This link joins a robot's shoulder to its elbow, on one side only. Two reducer outputs face it in one plane, with axes 860 mm apart.

- Shoulder: spigot 140 mm; three M10 at 44 mm radius and twelve M8 at 63 mm; locating pin 8 mm at 50 mm radius.
- Elbow: spigot 112 mm; three M8 at 33 mm and twelve M6 at 48 mm; pin 8 mm at 40 mm.

Each output stands 57 mm proud of its housing, inside a fixed flange of 208 or 159 mm diameter that the link must clear as it turns, with its screw heads, which stand 39 or 33 mm off the housing. Both outputs need a grease inlet, at 48 mm radius on the shoulder and 36 mm on the elbow. Each output also has an open hole in its middle, which the link must seal. The link carries a zero mark at each joint, beside the housing's. A 42 mm conduit must run along the link, entering near one end and leaving near the other. The shoulder drives with up to 2,400 N m. The load beyond the elbow also twists the link with about 145 N m. Every kilogram loads the shoulder motor. 200 a year.

A light hollow link with a cable way inside is a job for a cored casting. A356, heat-treated to T6, is sand-cast, since a die wouldn't pay at 200 a year.

Between the hubs it is a closed box, 70 mm deep with 7 mm walls, so 56 mm is clear for the conduit. A shallow flute along the outer face thins that wall to 4 mm at its deepest, near the middle of the width, where the shoulder's torque stresses it little. Windows in the outer face let the conduit in and out and give a key access to the hub screws. The flanks narrow to 130 mm at the waist, where the section modulus is about 85,000 mm³: even the full 2,400 N m makes only 28 MPa. A closed section also resists the twist.

Each hub is a 16 mm floor with a skirt round it. The skirts are bored to 211 and 162 mm, 1.5 mm clear of the fixed flanges all round. Spigot seats centre the hubs, and their pin holes are reamed in the same set-up. Screw seats are spot-faced for washers, because hard heads would sink into the aluminium.

The part in CadQuery (millimetres):

```python
"""Upper arm.

The origin is on the shoulder's axis (J2), 185 mm from the plane of the output faces, on the housings' side.
z runs up to the elbow's axis (J3), and -y out to the face with the windows. The turret is the shoulder's housing.
"""

import math
import cadquery as cq

UPPER_ARM = 860
TAP_DRILL = {3: 2.5, 6: 5}
CLEAR = {6: 6.6, 8: 9, 10: 11}
DRAFT = 1.2  # degrees, on sand castings
LEAD_IN = 0.5  # chamfer at the mouth of a seat
WASHERS = {6: (6.4, 12, 1.6), 8: (8.4, 16, 1.6), 10: (10.5, 20, 2)}  # ISO 7089: bore, outside, thickness
O_RING_SEATS = {2: (5.2, 1.5), 3: (7, 2.3)}  # by cord: the seat's diameter over the ring's bore, and its depth; squeezed 23 to 25%


def facing(way, x=0, y=0, z=0):
    """The plane through a point whose normal is +X, -X, +Y, -Y, +Z or -Z."""
    normal = [(1 if way[0] == "+" else -1) * (way[1] == axis) for axis in "XYZ"]
    return cq.Plane((x, y, z), (0, normal[0], 0) if way[1] == "X" else (1, 0, 0), tuple(normal))


def polar(r, angle):
    return r * math.cos(math.radians(angle)), r * math.sin(math.radians(angle))


def lean(length, angle=DRAFT):
    return length * math.tan(math.radians(angle))


def block(x0, x1, y0, y1, z0, z1):
    return cq.Workplane(origin=(x0, y0, z0)).box(x1 - x0, y1 - y0, z1 - z0, centered=False)


def spun(points, x=0, y=0, z=0):
    """The solid that a profile of (radius, height) sweeps about an axis along +Y."""
    return cq.Workplane(origin=(x, y, z)).polyline(points).close().revolve(360, (0, 0), (0, 1))


def seat(d, depth, x=0, y=0, z=0):
    """A bore that enters a face whose normal is +Y."""
    return spun([(0, 0), (d / 2 + LEAD_IN, 0), (d / 2, -LEAD_IN), (d / 2, -depth), (0, -depth)], x, y, z)


def groove(bore_d, cord):
    """The step at a seat's mouth that takes an O-ring."""
    return bore_d + O_RING_SEATS[cord][0], O_RING_SEATS[cord][1]


# big: output threads: size, radius
# small: size, radius, degrees apart
# pin: hole for the locating pin: radius, angle
REDUCER_2 = {"od": 208, "out_d": 140, "big": (10, 44), "small": (8, 63, 15), "clock": -90, "plug": (48, -28), "pin": (50, 90)}
REDUCER_3 = {"od": 159, "out_d": 112, "big": (8, 33), "small": (6, 48, 16), "clock": 90, "plug": (36, -90), "pin": (40, 30)}
SEAM = -128  # side faces of turret and elbow
HUB_FACE = -185  # output faces of the J2 and J3 reducers
RINGS = {"port": (12, 2)}  # O-rings: bore, cord
PIN_D, PIN_L = 8, 20  # locating pins of the hubs: diameter, length


def clusters(reducer):
    """Where the large and the small output screws stand: three groups of one and four."""
    big, small = reducer["big"], reducer["small"]
    angles = [reducer["clock"] + 120 * k for k in range(3)]
    return [polar(big[1], a) for a in angles], [polar(small[1], a + (k - 1.5) * small[2]) for a in angles for k in range(4)]


SHOULDER_R = 115
MARK_PAD, MARK_W, MARK_H, MARK_SCREWS = 3.5, 15, 28, 18  # zero marks: pad height, plate size, screw pitch
ELBOW_R = 86
ARM_FLANK_R = 2640  # radius of the hollow flanks
ARM_FACE, ARM_BOW, ARM_T, ARM_WALL, ARM_EDGE = -240, 43, 70, 7, 7
BOW_R = ((UPPER_ARM / 2) ** 2 + ARM_BOW ** 2) / (2 * ARM_BOW)
BOW_Y = ARM_FACE - ARM_BOW + BOW_R
ARM_SEAM, HUB_FLOOR = SEAM - 1, -201
WINDOWS = [(0, 102, 120, 38), (UPPER_ARM, 74, UPPER_ARM - 100, 34)]  # hub height and radius, tip height and radius
ARM_BOSSES = [(220, 22, 5), (645, 20, 16)]  # height on the arm, diameter, stand-off
BOSS_PITCH, CLAMP_HOLES = 50, (708, 58)
FLUTE = (255, 625, 3, 28)  # from, to, depth, radius of its section
HUBS = [(0, SHOULDER_R, REDUCER_2), (UPPER_ARM, ELBOW_R, REDUCER_3)]


def arm_face(z):
    return BOW_Y - math.sqrt(BOW_R ** 2 - (z - UPPER_ARM / 2) ** 2)


def arm_outline(inset=0):
    """Two hubs joined by hollow flanks that are tangent to both."""
    a, b = ARM_FLANK_R + SHOULDER_R, ARM_FLANK_R + ELBOW_R
    z = (a * a - b * b + UPPER_ARM ** 2) / (2 * UPPER_ARM)
    centre = cq.Vector(math.sqrt(a * a - z * z), z, 0)
    low, high = [hub + (centre - hub).normalized() * (r - inset)
                 for hub, r in ((cq.Vector(0, 0, 0), SHOULDER_R), (cq.Vector(0, UPPER_ARM, 0), ELBOW_R))]
    waist = centre.x - ARM_FLANK_R - inset
    return (
        cq.Workplane("XZ")
        .moveTo(low.x, low.y)
        .threePointArc((waist, z), (high.x, high.y))
        .threePointArc((0, UPPER_ARM + ELBOW_R - inset), (-high.x, high.y))
        .threePointArc((-waist, z), (-low.x, low.y))
        .threePointArc((0, inset - SHOULDER_R), (low.x, low.y))
        .close()
    )


def arm_slab(outer, inner):
    """The bowed layer between two depths under the arm's outer face; its inner side has draft."""
    half = SHOULDER_R + 20
    y0, y1 = ARM_FACE - ARM_BOW + outer, ARM_FACE - ARM_BOW + inner
    return (
        cq.Workplane(origin=(0, 0, UPPER_ARM / 2))
        .polyline([(half, y0), (-half, y0), (-half, y1 - lean(half)), (0, y1), (half, y1 - lean(half))])
        .close()
        .revolve(34, (0, BOW_Y), (1, BOW_Y))
        .rotate((0, BOW_Y, UPPER_ARM / 2), (1, BOW_Y, UPPER_ARM / 2), -17)
    )


def teardrop(z, r, tip, tip_r, y):
    """Two circles one above the other, joined by their tangents."""
    way, slope = math.copysign(1, tip - z), math.degrees(math.asin((r - tip_r) / abs(tip - z)))
    (x0, z0), (x1, z1) = polar(r, slope), polar(tip_r, slope)
    return (
        cq.Workplane("XZ", origin=(0, y, 0))
        .moveTo(x0, z + way * z0)
        .threePointArc((0, z - way * r), (-x0, z + way * z0))
        .lineTo(-x1, tip + way * z1)
        .threePointArc((0, tip + way * tip_r), (x1, tip + way * z1))
        .close()
    )


def arm_body():
    body = arm_outline().extrude(300).intersect(arm_slab(0, ARM_T))
    body = body.faces("<Y").edges().fillet(ARM_EDGE)
    for z, r, _ in HUBS:
        hub = cq.Workplane(facing("+Y", 0, HUB_FLOOR - 2, z)).circle(r - 0.2).extrude(ARM_SEAM - HUB_FLOOR + 2)
        body = body.union(hub)
        body = body.union(block(r - 4, r + MARK_PAD, ARM_SEAM - MARK_W - 3, ARM_SEAM, z - MARK_H / 2 - 3, z + MARK_H / 2 + 3))
    for z, d, high in ARM_BOSSES:
        for x in (-BOSS_PITCH / 2, BOSS_PITCH / 2):
            root = cq.Vector(x, round(arm_face(z) - high) + high + 3, z)
            body = body.union(cq.Solid.makeCone(d / 2 + lean(high + 3, 8), d / 2, high + 3, root, cq.Vector(0, -1, 0)))
    start, end, deep, r = FLUTE
    first, middle, last = [(arm_face(z) - r + sunk, z) for z, sunk in ((start, -0.3), ((start + end) / 2, deep), (end, -0.3))]
    path = cq.Workplane("YZ").moveTo(*first).threePointArc(middle, last)
    section = cq.Plane((0, *first), (1, 0, 0), path.val().tangentAt(0))
    return body.cut(cq.Workplane(section).circle(r).sweep(path))


def arm_room():
    """The cored hollows: the cable way with its two windows, and the recesses over the reducers."""
    way = arm_outline(ARM_WALL).extrude(300).intersect(arm_slab(ARM_WALL, ARM_T - ARM_WALL))
    way = way.intersect(block(-150, 150, -300, -100, WINDOWS[0][2] - 2, WINDOWS[1][2] + 8))
    for window in WINDOWS:
        way = way.union(teardrop(*window, HUB_FLOOR).extrude(70))
    rooms = [way]
    for z, _, reducer in HUBS:
        r = reducer["od"] / 2
        recess = spun([(0, ARM_SEAM + 1), (r - 1, ARM_SEAM + 1), (r - 1.5, HUB_FACE + 4), (0, HUB_FACE + 4)], z=z)
        rooms.append(recess.faces("<Y").edges().fillet(6))
    return rooms


arm = arm_body()
for room in arm_room():
    arm = arm.cut(room)

for z, _, reducer in HUBS:
    arm = arm.cut(seat(reducer["od"] + 3, 42, y=ARM_SEAM, z=z))  # bored where they turn round the reducers' flanges and screws
    arm = arm.cut(seat(reducer["out_d"], 4, y=HUB_FACE + 4, z=z))
    for x, up in (polar(*reducer["plug"]), (0, 0)):  # at the grease inlet, and over the input gear's screw
        arm = arm.cut(seat(*groove(*RINGS["port"]), x, HUB_FACE, z + up))

for z, r, reducer in HUBS:
    floor = cq.Workplane(facing("-Y", 0, HUB_FLOOR, z))
    for spots, m in zip(clusters(reducer), (reducer["big"][0], reducer["small"][0])):
        arm = arm.copyWorkplane(floor).pushPoints(spots).cboreHole(CLEAR[m], WASHERS[m][1] + 3, 1, HUB_FACE - HUB_FLOOR)
    arm = arm.copyWorkplane(floor).pushPoints([polar(*reducer["plug"])]).cboreHole(10, 15, 1, HUB_FACE - HUB_FLOOR)

    x, up = polar(*reducer["pin"])
    pin = cq.Workplane(facing("+Y", x, HUB_FACE, z + up))
    arm = arm.copyWorkplane(pin).pushPoints([(0, 0)]).cboreHole(PIN_D - 0.2, PIN_D, PIN_L / 2, PIN_L / 2 + 1.5)

    mark = cq.Workplane(facing("+X", r + MARK_PAD, ARM_SEAM - MARK_W / 2, z))
    arm = arm.copyWorkplane(mark).pushPoints([(0, -MARK_SCREWS / 2), (0, MARK_SCREWS / 2)]).cboreHole(TAP_DRILL[3], 3, 6, 7)

boss_spots = [(-BOSS_PITCH / 2, 0), (BOSS_PITCH / 2, 0)]
for z, d, high in ARM_BOSSES:
    pad = cq.Workplane(facing("-Y", 0, round(arm_face(z) - high), z))
    arm = arm.copyWorkplane(pad).pushPoints(boss_spots).hole(6, high + 2 * ARM_WALL - 2)
    # hold the casting on the mill
    tooling = cq.Workplane(facing("+Y", 0, round(arm_face(z)) + ARM_T + 2, z))
    arm = arm.copyWorkplane(tooling).pushPoints(boss_spots).hole(TAP_DRILL[6], 2 * ARM_WALL)

clamp = cq.Workplane(facing("-Y", 0, round(arm_face(CLAMP_HOLES[0])) - 2, CLAMP_HOLES[0]))
arm = arm.copyWorkplane(clamp).pushPoints([(-CLAMP_HOLES[1] / 2, 0), (CLAMP_HOLES[1] / 2, 0)]).hole(8, ARM_WALL + 5)

result = arm
```
